Please design the vertical plate against which a gantry's beam is held at each column; we build 120 a year. Measure from the centre of the beam's mounting pad.

The pad is 420 mm long and 100 mm high, with six M12 threads at -180, 0 and +180 mm along the beam, 28 mm above and below centre. Your plate stands on a steel table, 460 mm long, whose top is 80 mm below centre. Two 12 mm ribs will be welded behind it at ±95 mm, reaching from the table to 70 mm above centre.

The beam presses down with 4 kN and tips forward with 1.4 kNm. In a crash it also pushes lengthwise with 28 kN. The beam must sit flat and be removable. Indoor use, painted.

Tipping pivots on the pad's lower edge, 50 mm below centre. The upper screws stand 78 mm above that edge and the lower ones 22 mm, so each upper screw pulls about 5.5 kN and each lower one 1.6 kN.

The outer screws are the hard case, as they sit 79 mm beyond the ribs' faces. Their pair bends the plate with 7.1 kN x 79 mm = 560 Nm. Over a section 158 mm high and 20 mm thick that is about 53 MPa, comfortable for S235. In a crash the six screws share 28 kN, which is 55 MPa of shear if friction gives way.

The plate is 460 mm long, like the table, and rises to 78 mm above centre, which leaves 8 mm over the ribs for the weld. It is a laser-cut rectangle. The six 13.5 mm holes are drilled only after the saddle is welded, so that weld shrinkage doesn't move them off the beam's threads.

The ribs' welds can draw the plate's ends back by some tenths of a millimetre, and the beam would then have no flat seat. So after welding and before drilling, the front is milled flat within 0.1 mm, from 55 mm below centre to the top. That reaches 5 mm past the pad's lower edge and stays clear of the weld at the table. The plate is drawn 20 mm thick, as it is cut. With up to 1 mm taken off, 19 mm remain and the 53 MPa become 59 MPa, still comfortable.

The part in CadQuery (millimetres):

```python
"""Saddle upright, drawn lying down: Y is up when it stands, and z = 0 is the face against the beam's pad, at the pad's centre."""

import cadquery as cq

CLEARANCE = {3: 3.4, 4: 4.5, 5: 5.5, 6: 6.6, 8: 9, 10: 11, 12: 13.5, 20: 22}


def both(a):
    return (-a, a)


BEAM_W = 160
SADDLE_L = 460
UPRIGHT_T = 20  # as cut; the front is milled flat after welding, which leaves at least 19
UPRIGHT_H = 158
SADDLE_SCREWS = [(x, z) for x in (-180, 0, 180) for z in both(28)]

result = (
    cq.Workplane("XY")
    .box(SADDLE_L, UPRIGHT_H, UPRIGHT_T, centered=(True, False, False))
    .translate((0, -BEAM_W / 2, 0))
    .faces(">Z")
    .workplane(origin=(0, 0, UPRIGHT_T))
    .pushPoints(SADDLE_SCREWS)
    .hole(CLEARANCE[12])
)
```
